Along the left edge of a robot's table, 240 mm long and 6 mm thick, a light drying shield slides 147 mm front to back on a guided slider, and this part is its track and also the low fence that labware is pushed against. Heights count from the slider's centreline: the table edge runs from −4 to +2 with M2.5 threads at −1, placed 16, 120 and 225.25 mm from the front, the rearmost for a screw whose head stops the slider; a brace passes below at −10, and a felt brake rubs on the outer face between +5 and +8.5, or up to 1 mm higher or lower as the shield's height is set. Forces are a few newtons, salt solution may drip on it, and 25 are needed yearly.

The slider must be held in every direction but one, which calls for a T-slot. An extrusion die does not pay at 25 a year, so I mill the rail from aluminium 6061-T6 and anodise it.

It is 7 mm thick. The slot has an 8.5 mm mouth between 1.5 mm lips, is 13 mm wide inside and 4.5 mm deep, and is open at both ends so that the slider goes in from the front. The 2.5 mm floor takes two countersunk M2.5 screws, whose heads stay out of the slider's way. The third hole is plain, since its screw head has to stand up as the stop.

The section runs from −8 to +9. The upper lip is the taller, 4.75 mm from +4.25 to +9, and gives the felt its full 3.5 mm track at the shield's middle setting. With the shield 1 mm up, 0.5 mm of the felt stands above the lip, and with it 1 mm down, 0.25 mm hangs over the mouth, so at least 3 mm still rubs. The top stands 7 mm above the table as a fence, and the bottom clears the brace by 2 mm.

The part in CadQuery (millimetres):

```python
"""Slider rail: x = 0 is its face on the table's edge, y = -78 its front end, z = 0 the slider's centreline."""

import cadquery as cq

CLEAR = {2: 2.4, 2.5: 2.9, 3: 3.4, 4: 4.5, 5: 5.5, 6: 6.6}
CAP_HEAD = {2: 3.8, 2.5: 4.5, 3: 5.5, 4: 7, 6: 10}  # ISO 4762
SUNK_HEAD = 2.24  # ISO 10642, in diameters
TABLE_Y = (-78, 162)
TABLE_Z = 127
TABLE_T = 6
RAIL_T, RAIL_Z, RAIL_MID, RAIL_SCREWS = 7, (117, 134), 125, (-62, 42)
T_MOUTH = 8.5
T_WIDE = 13
T_LIP = 1.5
T_DEEP = 4.5
SLIDER_Y = 0
SLIDER_L = 84
SHIELD_BACK = 103
RAIL_STOP = SLIDER_Y + SLIDER_L / 2 + SHIELD_BACK + CAP_HEAD[2.5] / 2

profile = [
    (0, RAIL_Z[0] - RAIL_MID),
    (0, RAIL_Z[1] - RAIL_MID),
    (-RAIL_T, RAIL_Z[1] - RAIL_MID),
    (-RAIL_T, T_MOUTH / 2),
    (T_LIP - RAIL_T, T_MOUTH / 2),
    (T_LIP - RAIL_T, T_WIDE / 2),
    (T_DEEP - RAIL_T, T_WIDE / 2),
    (T_DEEP - RAIL_T, -T_WIDE / 2),
    (T_LIP - RAIL_T, -T_WIDE / 2),
    (T_LIP - RAIL_T, -T_MOUTH / 2),
    (-RAIL_T, -T_MOUTH / 2),
    (-RAIL_T, RAIL_Z[0] - RAIL_MID),
]

# the floor of the T-slot, at the height of the screws, with x along the rail
slot_floor = cq.Workplane(
    cq.Plane(
        origin=(T_DEEP - RAIL_T, 0, TABLE_Z - TABLE_T / 2 - RAIL_MID),
        xDir=(0, 1, 0),
        normal=(-1, 0, 0),
    )
)

rail = (
    cq.Workplane("XZ", origin=(0, TABLE_Y[0], 0))
    .polyline(profile)
    .close()
    .extrude(TABLE_Y[0] - TABLE_Y[1])
)
rail = (
    rail.copyWorkplane(slot_floor)
    .pushPoints([(y, 0) for y in RAIL_SCREWS])
    .cskHole(CLEAR[2.5], SUNK_HEAD * 2.5, 90)
)
rail = (
    rail.copyWorkplane(slot_floor)
    .pushPoints([(RAIL_STOP, 0)])
    .hole(CLEAR[2.5])  # this screw's head stops the slider at the rear
)

result = rail
```
